Slotted photo sensors have to sit on a side rail and be shifted along it when the stage is set up. This part carries one sensor. Datum: below the light beam, y along the rail.

The rail is 16 wide and open on top between two lips 10.6 apart. The sensor is 13.6 wide and runs from y −14 to 10.8. Two M3 × 6 screws pass its 2 mm tab at x ±3.5, y 7.3. Its plug sits at y −14 to −19, and a 2.4 lead drops from it into the rail; the lead comes with its connectors fitted. A nut under the lips, 10 long, takes one M3 screw. Two sensors may stand tab to tab with beams 22 apart. 600 a year.

A flat strip 13.6 wide supports the sensor's whole underside and rests on both lips. At the tab end it stops at 10.8, because two beams 22 apart leave only 11 each.

The thickness is 2.5. The M3 × 6 screws pass the 2 mm tab and the strip and stand out 1.5 below. Their tips reach 5.0 from the centre in a mouth of 5.3 a side, so with the nut at the other end they keep the mount straight on the rail without any bent lug.

Behind the sensor a notch 6 long is open to one side. The lead slips in sideways with its connectors on, which a closed hole would not allow. A bridge 4.3 wide joins on to the tail, where a flush M3 screw at y −25.5 pulls up the nut.

It is laser-cut from 304, then drilled, tapped and countersunk. Stainless needs no coating that sliding would scratch.

The model, in CadQuery:

```python
"""Sensor mount. Lies on the rail's lips and carries the whole sensor, whose screws' tips key it in the mouth. Origin: on its top, below the beam."""

import cadquery as cq

CLEARANCE = {2: 2.4, 2.5: 2.9, 3: 3.4, 4: 4.5, 5: 5.5}
SUNK_HEAD = 6.72
SENSOR_W = 13.6
SENSOR_BODY_L = 14
SENSOR_TAB_L = 10.8
SENSOR_SCREW_X = 3.5
SENSOR_SCREW_Y = 7.3
MOUNT_TAIL = 31
MOUNT_T, MOUNT_SCREW_Y = 2.5, -25.5  # a flush screw in the tail clamps the rail's lips between mount and nut
NOTCH_W, NOTCH_PAST = 6, 2.5  # open to one side, so that the lead slips in with its plugs on

NOTCH_Y = -SENSOR_BODY_L - NOTCH_W
MOUNT_OUTLINE = [
    (-SENSOR_W / 2, -MOUNT_TAIL), (SENSOR_W / 2, -MOUNT_TAIL),
    (SENSOR_W / 2, SENSOR_TAB_L), (-SENSOR_W / 2, SENSOR_TAB_L),
    (-SENSOR_W / 2, -SENSOR_BODY_L), (NOTCH_PAST, -SENSOR_BODY_L),
    (NOTCH_PAST, NOTCH_Y), (-SENSOR_W / 2, NOTCH_Y)]

mount = (
    cq.Workplane("XY")
    .polyline(MOUNT_OUTLINE).close()
    .extrude(-MOUNT_T)
    .edges("|Z exc (<X or >X)").fillet(2)
    .edges("|Z and (<X or >X)").fillet(1)
    .faces(">Z").workplane(origin=(0, 0, 0))
    .pushPoints([(SENSOR_SCREW_X, SENSOR_SCREW_Y), (-SENSOR_SCREW_X, SENSOR_SCREW_Y)])
    .hole(3)
    .pushPoints([(0, MOUNT_SCREW_Y)])
    .cskHole(CLEARANCE[3], SUNK_HEAD, 90)
)

result = mount
```
